Parts at up to 390 V stand on the upper board of a server power supply, close under an earthed steel cover, and this part must keep the two apart. The board is 78 mm wide with its top at z 49.2; its parts reach z 81.4 and stay within 37.5 mm of the centre line, and the cover's underside is at z 85, all from the case's underside. Along the case, a latch spring under the cover ends at x 68 and the tips of two side screws come in to 38.5 mm from the centre line from x 214.5 on; hooks on the cover's sides come in to 39.2 mm. It goes in with the cover, which is lowered from above, and lives in air at up to about 60 °C beside heat sinks near 90 °C. The yearly need is 60,000.

Only a few millimetres separate live parts from the cover, so the barrier has to be thin and tough, and must not feed a fire. I use 0.5 mm flame-retardant polycarbonate film, cut with a steel-rule die and folded hot into a channel. Adhesive on its roof holds it under the cover, so it arrives with the cover and needs no fixings.

The roof lies against the steel and leaves 3.1 mm above the tallest part. The sides hang down to z 50.5, 1.3 mm above the board, so they cover nearly the parts' full height without landing on it.

The channel is 78 mm wide outside, in line with the board's edges, and passes the cover's hooks with 0.2 mm to spare. It runs from x 70 to x 212: it starts just behind the latch spring and ends before the screw tips, which would otherwise press into its sides. Beyond its ends, air alone keeps the parts and the cover apart.

The part in FreeCAD (millimetres):

```python
"""Hood."""

import FreeCAD as App
import Part
from FreeCAD import Vector

HEIGHT = 86
T = 1.0  # sheet
BOARD_WIDTH = 78
FILM_T = 0.5
HOOD_X = (70, 212)
HOOD_Z = 50.5

# Insulating film between the input board's parts and the cover, its lances and both walls
length = HOOD_X[1] - HOOD_X[0]
rise = HEIGHT - T - HOOD_Z


def rounded_box(width, height, radius):
    """Box on HOOD_Z with its two long top edges rounded."""
    box = Part.makeBox(length, width, height, Vector(HOOD_X[0], -width / 2, HOOD_Z))
    edges = [
        e
        for e in box.Edges
        if e.BoundBox.ZMin > HOOD_Z + height / 2 and e.BoundBox.XLength > length / 2
    ]
    return box.makeFillet(radius, edges)


inside = rounded_box(BOARD_WIDTH - 2 * FILM_T, rise - FILM_T, FILM_T)  # inside radius of the bends

result = rounded_box(BOARD_WIDTH, rise, 2 * FILM_T).cut(inside)
Part.show(result)
```
